This is the spine of a toy robot that folds forward 90 degrees into a car. Datum: lift shaft axis and mid-plane, robot upright, millimetres.

- Lift shaft: 5 hexagon, 76 long, brings 0.9 N m. Sectors on it: radius 32.5, 25.3 to 28.7 out.
- Cross shaft: 3 diameter, 12.9 behind, 33.6 up. Its pinions, 10 across, lie 25.2 to 28.8 out. Upright, the frame stops on this shaft inside them; folding, it must leave them freely.
- Gear case between the legs: a drum about the cross shaft, of radius 17.8 as far as 7.6 out and 16.4 as far as 10.8 out.
- Chest hinge: 3 pin, 14 ahead, 182 up, between ears that begin 17.5 out.
- Armour: seats 1.2 behind the axis; 2.6 screws 35.6 out, 158 up, and 22 out, 103 up.
- Folded, the head dips in from behind, 123 to 162 up; it is 27.2 wide and floats 0.7 each way.
- Folded, wheels of radius 24 lie 3 ahead, 49 up, from 31.5 out.
- Two lamp leads climb the left leg to the armour; their plug needs an 8.4 hole.
- 100,000 yearly.

Pinions and sectors run inside the legs, so the legs decide the shape. Each is a channel that is open to the back and swings away from its pinion as the robot folds. Beside the sector only the 2.2 mm outer wall runs down to the shaft. It slants there, and square to the slant it is 10 mm deep. Half of 0.9 N m on that depth gives about 12 MPa, which suits ABS.

An 11 mm boss, 9 mm long, holds the hexagon with 0.07 mm of press. A rounded seat in each leg stops on the cross shaft. The outer wall's rear edge is bevelled at 15 degrees, so it finds its way back over the pinion.

Above the legs stands a 1.8 mm plate. Its window is 29 mm wide, 0.2 mm more each side than the floating head needs, with a sloped lead-in. Arches of 25.6 mm radius clear the wheels by 1.6 mm.

Everything draws along the fold's direction; only shaft and hinge holes need side cores. A keyhole passes the plug, and a rib in the left leg pinches the leads.

The part in CadQuery (millimetres):

```python
"""Torso frame, upright. x to the robot's left, y backward, z up; the lift shaft's axis lies at y = -88, z = 27.
ROLLER_AXLE and CHEST_AXIS are (y, z) with the robot folded."""

import math
import cadquery as cq

WALL = 1.6
DRAFT = 0.8
PLAY = 0.2
GRIP = 0.07  # interference of the lift shaft in its bosses
LEAD_IN = 0.4  # chamfer at the mouth of a bore that takes a pin
SIDES = (1, -1)  # left, right
CLEAR = 2.9
WHEEL_R = 24
ROLLER_AXLE = (-137, WHEEL_R)
LIFT_AXIS = (-88, 27)
CHEST_AXIS = (-270, 13)
PIN = 3  # axles and main hinges
HEXAGON = 5
TORSO_LUG_X = (13, 17.2)
BACK_Y = (-86.8, -85)
CHEST_PLATE = [(32, 169), (45, 174), (43.8, 192), (36, 197.5)]
WAIST = [(35.5, 148), (35.5, 178)]
HIPS = [(24, 102.5), (34, 104), (38.5, 110), (40.5, 140), (38.5, 153), (30, 158)]
ARMOUR_SCREWS = [(35.6, 185), (22, 130)]  # (x, z)
HARNESS_HOLE, PLUG_HOLE = (22, 112), ((12, 112), 8.4)  # the supply plug passes the large end of this keyhole
RAIL_X, RAIL_WALL_X, LEG_BOSS_X = (24.6, 31.2), 29, 38  # faces of a shin, inside of its outer wall, end of its boss for the lift shaft
RAIL = [(-88, 32.4), (-80.8, 37), (-80, 52), (-80, 104), (-68, 103.5), (-62.5, 92), (-62.5, 52), (-68, 33), (-84, 23.3)]
SHIN_LEAD, SHIN_LEAD_Z = (1.1, 15), (43, 63)  # the lead-in that takes the outer wall over its pinion: depth at the rear edge and angle; bottom and top
SHIN_BOSS, SHIN_BOSS_Y = [(30.9, 50), (30.9, 72), (26.4, 70.4), (23.5, 67), (23.5, 52), (25.8, 49)], (-77.3, -82.8)  # the cap over each pinion, where the cross shaft enters
SHAFT_SEAT, SHAFT_SEAT_X = (3.06, 7, 0.7), (23.5, 24.6)  # each upright shin stops on the cross shaft: the seat's diameter and height, and how far ahead of the shaft's middle it ends; its faces
LEAD_RIB, LEAD_RIB_X = [(-81.8, 52.6), (-80.7, 53), (-80.7, 62.9), (-78.4, 65.2), (-78.4, 69.8), (-80.6, 69.8), (-81.8, 68.4)], (26.5, 27.3)  # in the left cap: it pinches the lamp leads against the outer wall, clear of the pinion
SHIN_Y, KNEE_PLATE = -73, [(11.5, 81), (14.5, 75), (25, 75), (25, 103)]  # its arch stands over the drum
KNEE_PANEL, KNEE_PANEL_Y = [(8, 82.4), (11, 85), (11, 106)], -78
SHIN_ARCH, SHIN_ARCH_X, SHIN_ARCH_R = [(-75, 55), (-85.5, 100), (-85.5, 131), (-80.5, 128), (-71, 113), (-64, 104), (-62.2, 95), (-62.2, 55.5)], 34, 25.6  # it lies over a roller wheel in the car
HEAD_WINDOW, HEAD_WINDOW_LEAD = (14.5, 136, 195), (0.7, 30)  # half width, bottom and top; width and angle of its lead-in
STAY_X, STAY_Y = (14.7, 17.2), -98.6  # the ribs behind the lugs for the chest
LIFT_STAGE = (0.8, 10, 80)  # module, pinion, wheel
STAGE_WAY = math.radians(69)  # direction from the lift shaft to the cross shaft, which lies in the middle of the drum
STAGE_STEP = LIFT_STAGE[0] * (LIFT_STAGE[1] + LIFT_STAGE[2]) / 2
CROSS_AXIS = (LIFT_AXIS[0] + STAGE_STEP * math.cos(STAGE_WAY), LIFT_AXIS[1] + STAGE_STEP * math.sin(STAGE_WAY))
CHEST_AXIS_UP = (LIFT_AXIS[0] + CHEST_AXIS[1] - LIFT_AXIS[1], LIFT_AXIS[1] + LIFT_AXIS[0] - CHEST_AXIS[0])


def tan(degrees):
    return math.tan(math.radians(degrees))


def rect(u0, u1, v0, v1):
    return [(u0, v0), (u1, v0), (u1, v1), (u0, v1)]


def whole(half):
    """A half outline and its mirror image."""
    return [*half, *[(-u, v) for u, v in reversed(half) if u]]


def inset(outline, by):
    points = [complex(*p) for p in outline]
    turn = 1j * math.copysign(1, sum((a.conjugate() * b).imag for a, b in zip(points, points[1:] + points[:1])))
    normals = [turn * (b - a) / abs(b - a) for a, b in zip(points, points[1:] + points[:1])]
    moved = [p + by * (m + n) / (1 + (m.conjugate() * n).real) for p, m, n in zip(points, normals[-1:] + normals, normals)]
    return [(p.real, p.imag) for p in moved]


def along_x(outline, x0, x1):
    """An outline of (y, z) between two values of x."""
    return cq.Workplane("YZ", origin=(x0, 0, 0)).polyline(outline).close().extrude(x1 - x0)


def along_y(outline, root, tip, draft=0):
    """An outline of (x, z) at root, narrowing by its draft forward to tip."""
    return cq.Workplane("XZ", origin=(0, root, 0)).polyline(outline).close().extrude(root - tip, taper=draft)


def rod(at, d, x0, x1):
    return cq.Workplane("YZ", origin=(x0, *at)).circle(d / 2).extrude(x1 - x0)


def slab(x0, x1):
    """The room between two faces that are drafted to the back; x0 and x1 hold at y = -80."""
    lean = 30 * tan(DRAFT)
    outline = [(x0 + lean, -110), (x1 - lean, -110), (x1 + lean, -50), (x0 - lean, -50)]
    return cq.Workplane("XY").polyline(outline).close().extrude(200)


def pod(outline, root, face, bevel, wall=0.0):
    """A raised panel with a convex outline and a bevelled edge; with wall, the room inside it, which runs out through its root."""
    depth = root - face + (1 if wall else 0)
    sides = inset(outline, wall / math.cos(math.radians(DRAFT)) - (depth - bevel) * tan(DRAFT))
    edge = inset(outline, wall * math.sqrt(2) - (depth - bevel))
    return along_y(sides, face + depth, face + wall, DRAFT).intersect(along_y(edge, face + depth, face + wall, 45))


def web(outline, faces, root, eyes=()):
    """A plate that stands along y: its outline and round eyes seen along x, its two faces drafted both ways from root."""
    low, high = faces
    plate = along_x(outline, low - 1, high + 1)
    for at, d in eyes:
        plate = plate.union(rod(at, d, low - 1, high + 1))
    reach = 25
    lean = reach * tan(0.56)
    section = [
        (low, root), (low + lean, root - reach), (high - lean, root - reach),
        (high, root), (high - lean, root + reach), (low + lean, root + reach),
    ]
    return plate.intersect(cq.Workplane("XY").polyline(section).close().extrude(250))


def frame_bores():
    """The hexagon for the lift shaft and the bore for the chest's pin, on the left."""
    mouth = LEG_BOSS_X - 0.1
    narrow, wide = [2 * across / math.sqrt(3) for across in (HEXAGON - GRIP, HEXAGON - GRIP + 2 * LEAD_IN)]
    at_mouth = cq.Workplane("YZ", origin=(mouth, *LIFT_AXIS))
    seat = (
        cq.Workplane("YZ", origin=(RAIL_WALL_X - 1, *LIFT_AXIS)).polygon(6, narrow).extrude(mouth - RAIL_WALL_X + 1)
        .union(at_mouth.polygon(6, wide).extrude(-LEAD_IN, taper=45))
        .union(at_mouth.polygon(6, wide).extrude(120 - mouth))
    )
    bottom, mouth, r = TORSO_LUG_X[0] - 1, TORSO_LUG_X[1] - 0.2, (PIN + PLAY) / 2
    pin_bore = (
        cq.Workplane("XY", origin=(0, *CHEST_AXIS_UP))
        .polyline([(bottom, 0), (bottom, r), (mouth - LEAD_IN, r), (mouth, r + LEAD_IN), (120, r + LEAD_IN), (120, 0)])
        .close()
        .revolve(360, (0, 0, 0), (1, 0, 0))
    )
    return seat, pin_bore


front, back = BACK_Y
inner, outer = RAIL_X
y, z = CHEST_AXIS_UP

# shins: channels that are open to the back, capped over the pinions; below these only the outer wall runs on to the lift shaft
within = slab(0, RAIL_WALL_X)
boss = rod(LIFT_AXIS, 11, 20, 40).intersect(slab(inner, LEG_BOSS_X))
shin = along_x(RAIL, 20, 40).intersect(slab(inner, outer)).union(boss).union(pod(SHIN_BOSS, *SHIN_BOSS_Y, 1.4))
room = along_x([(-78.9, 30), (-78.2, 51.5), (-78.2, 102.3), (-55, 102.8), (-55, 30)], 20, 40).intersect(slab(inner + WALL, RAIL_WALL_X))
flank = along_x(
    [(-100, 15), (-100, 37.4), (-77.6, 37.2), (-77.6, 68), (SHIN_Y + WALL, 68.2), (SHIN_Y + WALL, 110), (-55, 110), (-55, 15)],
    22, inner + WALL + 0.5,
)
foot = along_x([(-100, 15), (-100, 37.4), (-77.6, 37.2), (-55, 37.4), (-55, 15)], 20, 40).intersect(within)
rooms = [room, flank, foot, pod(SHIN_BOSS, *SHIN_BOSS_Y, 1.4, wall=1.2).intersect(within)]
deep, angle = SHIN_LEAD
for a, b in (RAIL[5:7], RAIL[6:8]):
    edge = cq.Plane(origin=(0, *a), xDir=(1, 0, 0), normal=(0, b[0] - a[0], b[1] - a[1]))
    wedge = (
        cq.Workplane(edge)
        .polyline([(RAIL_WALL_X - 1, -10), (RAIL_WALL_X + deep + 10 * tan(angle), -10), (RAIL_WALL_X - 1, (deep + 1) / tan(angle))])
        .close()
        .extrude(60, both=True)
    )
    rooms.append(wedge.intersect(along_y(rect(20, 40, *SHIN_LEAD_Z), -55, -75, DRAFT)))
for space in rooms:
    shin = shin.cut(space)
wheel = (LIFT_AXIS[0] + ROLLER_AXLE[1] - LIFT_AXIS[1], LIFT_AXIS[1] + LIFT_AXIS[0] - ROLLER_AXLE[0])
arch = web(SHIN_ARCH, (outer - 0.8, SHIN_ARCH_X), back).cut(rod(wheel, 2 * SHIN_ARCH_R, 20, 40))
knees = (
    along_x([(SHIN_Y + WALL, 102.2), (SHIN_Y + WALL, 103.8), (back, 104.6), (front, 104.4), (front, 102.45)], -outer + 0.5, outer - 0.5)
    .cut(room)
    .cut(room.mirror("YZ"))
)

# the seats that stop on the cross shaft, and the rib for the lamp leads
(seat_d, seat_h, seat_short), (shaft_y, shaft_z) = SHAFT_SEAT, CROSS_AXIS
seat = (
    cq.Workplane("ZX", origin=(sum(SHAFT_SEAT_X) / 2, shaft_y - PIN, shaft_z))
    .rect(seat_h, SHAFT_SEAT_X[1] - SHAFT_SEAT_X[0])
    .extrude(PIN - seat_short, taper=DRAFT)
    .cut(rod(CROSS_AXIS, seat_d, 20, 40))
)
frame = knees
for part in (shin, arch, seat):
    frame = frame.union(part).union(part.mirror("YZ"))
frame = frame.union(web(LEAD_RIB, LEAD_RIB_X, LEAD_RIB[0][0]))


# knee plate with its raised panel and three tabs
def panel(depth):
    body = pod(whole(KNEE_PANEL), SHIN_Y + WALL, KNEE_PANEL_Y, 2, wall=depth)
    return body.intersect(along_y(rect(-20, 20, 70, 103 - depth / 2), -60, -90))


tab = along_y(rect(15.5, 21, 95, 103), SHIN_Y + 0.5, SHIN_Y - 0.7, 10)
frame = (
    frame.union(along_y(whole(KNEE_PLATE), SHIN_Y + WALL, SHIN_Y))
    .union(panel(0))
    .union(tab)
    .union(tab.mirror("YZ"))
    .union(along_y(rect(-2.8, 2.8, 95, 103), KNEE_PANEL_Y + 0.5, KNEE_PANEL_Y - 0.7, 10))
    .cut(panel(WALL))
)

# back plate with its ribs, and the lugs for the chest
frame = frame.union(along_y(whole([*HIPS[:5], (WAIST[0][0], 157), (WAIST[1][0], 171), *CHEST_PLATE[1:], (20, 200)]), back, front))
rib = web([(front + 0.5, 108), (-96, 116), (-96, 176), (front + 0.5, 194)], (29, 31.2), front)
lug = web(
    [(back, 199.5), (back, 202), (y + 1.5, z + 3.5), (y - 1.5, z - 3.5), (y + 2, 199.4), (front, 198.6), (front, 196), (back, 196)],
    TORSO_LUG_X, back, [(CHEST_AXIS_UP, 7.6)],
)
stay = web([(front + 0.5, 150), (STAY_Y, 184), (STAY_Y, 202), (front + 0.5, 201)], STAY_X, front)
for part in (rib, lug, stay):
    frame = frame.union(part).union(part.mirror("YZ"))

wide, low, high = HEAD_WINDOW
window, (lead_in, angle) = whole([(wide - 5, low), (wide, low + 6), (wide, high - 3), (wide - 3, high)]), HEAD_WINDOW_LEAD
frame = frame.cut(along_y(window, -80, -90)).cut(along_y(inset(window, -lead_in), back, front, angle))

behind = cq.Workplane("XZ", origin=(0, -80, 0))
plug_at, plug_d = PLUG_HOLE
frame = (
    frame.cut(behind.pushPoints([(side * u, v) for u, v in ARMOUR_SCREWS for side in SIDES]).circle(CLEAR / 2).extrude(10))
    .cut(behind.pushPoints([plug_at]).circle(plug_d / 2).extrude(10))
    .cut(along_y(rect(plug_at[0], HARNESS_HOLE[0] + 1.3, HARNESS_HOLE[1] - 1.3, HARNESS_HOLE[1] + 1.3), -80, -90))
)
for bore in frame_bores():
    frame = frame.cut(bore).cut(bore.mirror("YZ"))

result = frame
```
